- Left half of a toy robot's gearbox, which also carries the left leg. Datum: seam z 0, z to the left, x rearward, y above the floor.
- Motor upright at x −3: body y 92.9 to 118, 20.4 mm across and 15.4 fore and aft, with 6.15 mm end bosses. Two solder tags stand 4.5 mm up from its top, the left one at x −4.7, z 7.6.
- Crankshaft: 7 mm journal at (−11.5, 65), running out to z 14.4.
- Gears on 2 × 24 mm steel pins centred on the seam: at (−3, 78.4), gear end z 6.8, and at (−15.5, 79.5), gear end z 3.2.
- Two leg links turn at (−18, 90) and (3.5, 90), hubs z 20.5 to 26.5, bore 6.15 mm. A pulled foot puts 110 N across the front one.
- Battery box: wall at x 8.55 above y 56.5.
- Below it, a door nut at y 52.4 must not escape forward past x 16; its screw ends at x 15.1.
- Right half: three screw bosses, 4.8 mm thick, end at z 4.5, at (3.8, 58.5), (−27.3, 70) and (−14.5, 101).
- Greased; 200,000 a year; mould opens along z.

One moulding holds every axis on this side, so the gear centres depend on the mould and not on assembly. ABS shrinks little and evenly, which suits that. The wall is 1.5 mm, with a 0.8 mm radius where it meets the floor.

The leg pivots are moulded posts, 6 mm thick, on 8 mm shoulders. 110 N at the middle of a link gives 110 × 9.5 / 53 mm³ = 20 MPa at the shoulder's foot. The wall there is doubled to 3 mm to carry it. Each post is cored, and its outer end takes a tapping screw that keeps the link on.

The gear pins end in blind seats that close to 1.95 mm and grip them, while the gears turn free. The crankshaft runs in a 7.15 mm bore. Motor bosses lie in half-round seats on the seam, so the motor drops in before closing.

Three screw wells lead to the other half. A spur at the bottom reaches to x 15.8 and traps the door nut, with a notch to x 14.3 for the screw's tip.

The model, in build123d:

```python
"""Gearbox left."""

import math
from build123d import *

DRAFT, RIB_DRAFT, SHUT_DRAFT = 1.0, 0.5, 3.0  # the last where the halves of a mould shut on each other
RIB = 1.2
INSIDE_R = 0.8
PLAY = 0.15
FAR = 45  # beyond the skin of any half shell
PILOT_D, CLEAR_D, BOSS_D, WELL_D, WELL_TUBE_D, WELL_FLOOR, SPIGOT = 1.8, 2.4, 4.8, 4.7, 7.2, 1.6, 1.2
MODULE = 0.5
CENTRE_PLAY = 0.05
PINION_TEETH = 10
MIDDLE_TEETH = 40
OUTPUT_TEETH = 50
GEAR_PIN_L = 24
PIN_END_PLAY, CLOSE_FIT, TIGHT_SEAT = 0.25, 0.15, 1.95  # gears, journals and links run in close fits; the seats of the gear pins grip them
HIP = (-18, 90)
CRANK_BACK = 6.5
CRANK_DROP = 25
STAY_GAP = 21.5
CRANK_AT, CROWN_AT, STAY_HIP = (HIP[0] + CRANK_BACK, HIP[1] - CRANK_DROP), (-3, 78.4), (HIP[0] + STAY_GAP, HIP[1])
CROWN_Z, CROWN_FLOAT = dict(end=-9.5, back=-4.7, root=-3.25, tip=-2.2, hub=6.8), dict(end=0.05, hub=0.35)  # the mesh pushes its end against a boss; at the hub the nylon has room to swell
MIDDLE_Z = dict(end=-9.5, wheel=-8.4, pinion=-5.4, top=3.2)
JOURNAL_D = 7
MOTOR_L = 25.1
MOTOR_BOSS_D = 6.15
MOTOR_TAGS = (7.6, 1.7)
MOTOR_Y = CROWN_AT[1] + 14.5
GEARBOX = [(8.3, 49.7, 8), (8.3, 92, 2), (6.4, 95, 2), (6.4, 119.7, 2), (-12.4, 119.7, 2), (-12.4, 107, 1), (-18.6, 104, 3.5), (-18.6, 96.5, 1),
           (-27.5, 88.3, 10), (-31.8, 70, 6), (-25, 49.7, 14)]
GEARBOX_HALF, GEARBOX_WALL, BEARING_Z = 12.5, 1.5, 14.4
GEARBOX_SCREWS, GEARBOX_JOINT_Z = [(3.8, 58.5), (-27.3, 70), (-14.5, 101)], 4.5
TAG_SLOT_HALF, TAG_SLOT_DEPTH, TAG_LIP = 2.7, MOTOR_TAGS[0] + 1.6, 0.6  # the slot for the motor's tags has a lip that leans
GEARBOX_TIES = (0, 180, 142)  # directions of the ties from boss to wall
POST_D = 6
POST_SHOULDER_D = 8
POST_FILLET = 0.4
POST_CORE_Z = 17.5
POST_PAD, POST_PAD_Z = [(-23.5, 83, 3), (7.9, 83, 3), (7.9, 91.8, 2), (4.6, 97, 2), (-17.4, 97, 2), (-23.5, 91.4, 2)], 14  # the wall is doubled under the hip posts
SPUR, SPUR_HALF = [(1, 49.9), (15.8, 49.9), (15.8, 51.1), (14.3, 51.1), (14.3, 53.7), (15.8, 53.7), (15.8, 55.9), (5, 55.9)], 1.6  # traps the door nut
LINK_HUB_HALF = 3
FOOT_X = 23.5


def slope(degrees):
    return math.tan(math.radians(degrees))


def polar(radius, degrees, at=(0, 0)):
    return at[0] + radius * math.cos(math.radians(degrees)), at[1] + radius * math.sin(math.radians(degrees))


def bearing(a, b):
    """The direction from a to b in degrees."""
    return math.degrees(math.atan2(b[1] - a[1], b[0] - a[0]))


def box(x0, x1, y0, y1, r=0):
    return [(x0, y0, r), (x1, y0, r), (x1, y1, r), (x0, y1, r)]


def pad(at, w, h, r=0):
    return box(at[0] - w / 2, at[0] + w / 2, at[1] - h / 2, at[1] + h / 2, r)


def contour(corners, grow=0.0, z=0.0):
    """An outline as a wire at the height z, moved outward by grow."""
    points = [Vector(c[0], c[1], z) for c in corners]
    sense = math.copysign(1, sum(a.cross(b).Z for a, b in zip(points, points[1:] + points[:1])))
    turns = []
    for k, point in enumerate(points):
        a, b = (point - points[k - 1]).normalized(), (points[(k + 1) % len(points)] - point).normalized()
        bend, inward = math.atan2(a.cross(b).Z, a.dot(b)), (b - a).normalized()
        convex = math.copysign(1, bend) * sense
        point -= inward * (convex * grow / math.cos(bend / 2))
        if radius := sum(corners[k][2:]):
            radius = max(radius + convex * grow, 0.2)
            reach = radius * math.tan(abs(bend) / 2)
            turns.append((point - a * reach, point + inward * (radius / math.cos(bend / 2) - radius), point + b * reach))
        else:
            turns.append((point,))
    edges = []
    for turn, following in zip(turns, turns[1:] + turns[:1]):
        if len(turn) > 1:
            edges.append(Edge.make_three_point_arc(*turn))
        edges.append(Edge.make_line(turn[-1], following[0]))
    return Wire(edges)


def prism(corners, z0, z1, draft=RIB_DRAFT, grow=0.0):
    """An outline drawn from z0 to z1. It narrows by the draft, or widens if that is negative."""
    if not draft:
        return Solid.extrude(Face(contour(corners, grow, z0)), (0, 0, z1 - z0))
    return Solid.make_loft([contour(corners, grow, z0), contour(corners, grow - abs(z1 - z0) * slope(draft), z1)], ruled=True)


def pin(at, d, z0, z1, draft=RIB_DRAFT):
    """A round pin of the diameter d at z0, drafted like a prism."""
    plane, length = Plane((*at, z0), x_dir=(0.6, 0.8, 0), z_dir=(0, 0, z1 - z0)), abs(z1 - z0)
    return Solid.make_cone(d / 2, d / 2 - length * slope(draft), length, plane) if draft else Solid.make_cylinder(d / 2, length, plane)


def spun(points, at=(0, 0)):
    """A solid of revolution about Z from corners (radius, z, rounding)."""
    return Pos(*at) * Rot(0, 0, 127) * Solid.revolve(Plane.XZ * Face(contour(points)), 360, Axis.Z)


def beyond(side, start=0.0, depth=12.0):
    """The room on the other side of the parting."""
    return prism(pad((0, 40), 140 + depth, 190 + depth), -side * start, -side * depth, 0)


def coved(room, axis, end):
    """A room with its corners rounded round the face that lies first (0) or last (-1) along the axis; those on the parting stay."""
    face = room.faces().sort_by(axis)[end]
    return room.fillet(INSIDE_R, [edge for edge in face.edges() if abs(edge.center().Z) > 2 * INSIDE_R])


def hollow(room, side, features):
    """The inside of a half shell and all beyond its parting, less its bosses and ribs."""
    return room + beyond(side) - features


def pilot(at, z, side):
    """The cored hole for a tapping screw that enters at z."""
    return spun([(0, z), (PILOT_D / 2 + 0.3, z), (PILOT_D / 2 + 0.03, z + side * 0.3), (PILOT_D / 2 - FAR * slope(RIB_DRAFT), z + side * FAR), (0, z + side * FAR)], at)


def boss(at, z, side):
    """A boss from z to the wall on that side, cored to the wall."""
    return pin(at, BOSS_D, z, z + side * (FAR - 1), -RIB_DRAFT) - pilot(at, z, side)


def well_tube(at, z, side):
    """The tube round a screw well; its end takes the boss that ends at z."""
    return pin(at, WELL_TUBE_D, z - side * SPIGOT, side * FAR, -RIB_DRAFT)


def well(at, z, side):
    """The boss's seat with its lead-in, the screw's hole and the well for its head."""
    seat, mouth = BOSS_D / 2 + 0.1, SPIGOT + 0.1
    steps = [(0, -mouth), (seat + 0.3, -mouth), (seat, 0.4 - mouth), (seat, 0), (CLEAR_D / 2, 0), (CLEAR_D / 2, WELL_FLOOR), (WELL_D / 2, WELL_FLOOR),
             (WELL_D / 2 + FAR * slope(RIB_DRAFT), FAR), (0, FAR)]
    return spun([(r, z + side * h) for r, h in steps], at)


def centres(teeth):
    return MODULE * (teeth + PINION_TEETH) / 2 + CENTRE_PLAY


def middle_place():
    a, b, c = centres(OUTPUT_TEETH), centres(MIDDLE_TEETH), math.dist(CRANK_AT, CROWN_AT)
    return polar(a, bearing(CRANK_AT, CROWN_AT) + math.degrees(math.acos((a * a + c * c - b * b) / (2 * a * c))), CRANK_AT)


MIDDLE_AT = middle_place()


def bore(d, z0, z1, at=(0, 0), lead=0.3):
    """A straight bore with a lead-in at each end."""
    return spun([(0, z0), (d / 2 + lead, z0), (d / 2, z0 + lead), (d / 2, z1 - lead), (d / 2 + lead, z1), (0, z1)], at)


def gearbox_openings(side):
    """The seats of the motor's two bosses and the slot for its tags, open to the parting."""
    seats = Plane.XZ.reverse() * pin((CROWN_AT[0], 0), MOTOR_BOSS_D + 0.04, MOTOR_Y - 3, MOTOR_Y + MOTOR_L + 4, 0)
    return [seats, prism(box(CROWN_AT[0] - TAG_SLOT_HALF, CROWN_AT[0] + TAG_SLOT_HALF, MOTOR_Y + MOTOR_L - 1, MOTOR_Y + MOTOR_L + 4), -side, side * TAG_SLOT_DEPTH, DRAFT)]


def tag_lip(side):
    half, top = TAG_SLOT_HALF + GEARBOX_WALL + TAG_LIP, max(y for _, y, _ in GEARBOX)
    return prism(box(CROWN_AT[0] - half, CROWN_AT[0] + half, top - RIB, top + TAG_LIP), -side * 0.35, side * (TAG_SLOT_DEPTH + RIB), SHUT_DRAFT)


def pin_seat(at, mouth, end, d):
    """A blind seat that closes in to the diameter d at the end of a steel pin, with its lead-in."""
    way, r = math.copysign(1, end - mouth), d / 2 + abs(end - mouth) * slope(RIB_DRAFT)
    return spun([(0, mouth), (r + 0.2, mouth), (r, mouth + way * 0.3), (d / 2, end + way * PIN_END_PLAY), (0, end + way * PIN_END_PLAY)], at)


side = 1

floor, link = GEARBOX_HALF - GEARBOX_WALL, (FOOT_X - LINK_HUB_HALF - 0.1, FOOT_X + LINK_HUB_HALF + 0.1)
ends = {CROWN_AT: CROWN_Z["hub"] + CROWN_FLOAT["hub"] if side > 0 else CROWN_Z["end"] - CROWN_FLOAT["end"], MIDDLE_AT: MIDDLE_Z["top" if side > 0 else "end"] + side * PLAY}
inside = [pin(at, 4.2, z, side * FAR, -RIB_DRAFT) for at, z in ends.items()]
for at, to_wall in zip(GEARBOX_SCREWS, GEARBOX_TIES):
    if side > 0:
        inside.append(well_tube(at, GEARBOX_JOINT_Z, side))
    else:
        inside += [boss(at, GEARBOX_JOINT_Z, side), pin(polar(BOSS_D / 2 + 0.9, to_wall, at), BOSS_D - 0.4, 0, -FAR, -RIB_DRAFT)]
inside.append(prism(box(CROWN_AT[0] - 8.5, 12, MOTOR_Y - RIB - 0.15, MOTOR_Y - 0.15), 0, side * FAR, -RIB_DRAFT))
post = [(0, floor + 0.5), (POST_SHOULDER_D / 2 + 0.15, floor + 0.5), (POST_SHOULDER_D / 2, link[0]),
        (POST_D / 2 + 0.025, link[0], POST_FILLET), (POST_D / 2 - 0.03, link[1] - 0.3), (POST_D / 2 - 0.33, link[1]), (0, link[1])]
core = [(0, 0), (1.75, 0), (1.55, POST_CORE_Z), (PILOT_D / 2 - 0.04, POST_CORE_Z), (PILOT_D / 2 + 0.04, link[1]), (0, link[1])]
with BuildPart() as half:
    add([prism(GEARBOX, -side * 0.4, side * GEARBOX_HALF), beyond(side, 0.3, 9)])
    add([pin(CRANK_AT, JOURNAL_D + 3, side * (floor + 0.5), side * BEARING_Z), *(pin(at, 5, side * (floor + 0.5), side * (GEAR_PIN_L / 2 + 1.5)) for at in ends)])
    add([prism(POST_PAD, side * (floor + 0.6), side * POST_PAD_Z), prism(SPUR, -side * 0.35, side * SPUR_HALF), tag_lip(side)])
    add([spun([(r, side * z, *rest) for r, z, *rest in post], at) for at in (HIP, STAY_HIP)])
    add(hollow(coved(prism(GEARBOX, -side, side * floor, grow=-GEARBOX_WALL), Axis.Z, -1 if side > 0 else 0), side, inside), mode=Mode.SUBTRACT)
    add([spun([(r, side * z) for r, z in core], at) for at in (HIP, STAY_HIP)], mode=Mode.SUBTRACT)
    add([bore(JOURNAL_D + CLOSE_FIT, *sorted((side * floor, side * BEARING_Z)), CRANK_AT), *gearbox_openings(side)], mode=Mode.SUBTRACT)
    add([pin_seat(at, z, side * GEAR_PIN_L / 2, TIGHT_SEAT) for at, z in ends.items()], mode=Mode.SUBTRACT)
    if side > 0:
        add([well(at, GEARBOX_JOINT_Z, side) for at in GEARBOX_SCREWS], mode=Mode.SUBTRACT)

result = half.part
```
